- When one weight is left off a clamped stack, this fills its place.
- The missing weight is either a large disc, 34 mm thick and 21.25 kg, or the top one, 30 mm thick and 10.2 kg.
- Neighbouring discs bear on faced hubs, 80 mm across, with 31 mm bores. A 30 mm post runs through all of them.
- Datum: the top of the full stack. The post ends 4 mm below it. A cap and an M12 bolt with 25 mm of thread below the cap close the stack.
- The full load is 122.2 kg. It must become 102 kg without a large disc and 113 kg without the top one, each within 0.5 kg.
- Fitted by hand; lies on the floor between uses.
- 40 a year.

One spacer has to serve both places, so the length is settled by the worse one. At 30 mm in a large disc's place, the stack would drop 4 mm and the cap would land on the post without clamping. At 34 mm it replaces the large disc exactly. In the top disc's place it raises the cap by 4 mm, and the bolt still has 25 − 8 = 17 mm in the post.

The outside is 80 mm, matching the hubs. With a 31 mm bore that gives 145 cm³, or 1.1 kg. The load becomes 102.1 or 113.1 kg, so no separate trimming is needed.

A plain ring is quickest turned and bored from a sawn slug of C45. Both outer edges have 1 mm chamfers for the hands, and nickel plating protects it on the floor.

CAD program (CadQuery, mm):

```python
"""Stack spacer. It takes the place of a disc that is left off, so that the cap still clamps the stack.

z = 0 is the spacer's lower face, not the top of the stack.
"""

import cadquery as cq

LEAD_IN = 0.5
DISC_T = 34
DISC_HUB = 80
DISC_BORE = 31

result = (
    cq.Workplane("XY")
    .circle(DISC_HUB / 2)
    .extrude(DISC_T)
    .edges("%CIRCLE")
    .chamfer(2 * LEAD_IN)
    .faces(">Z")
    .workplane(origin=(0, 0, DISC_T))
    .hole(DISC_BORE)
)
```
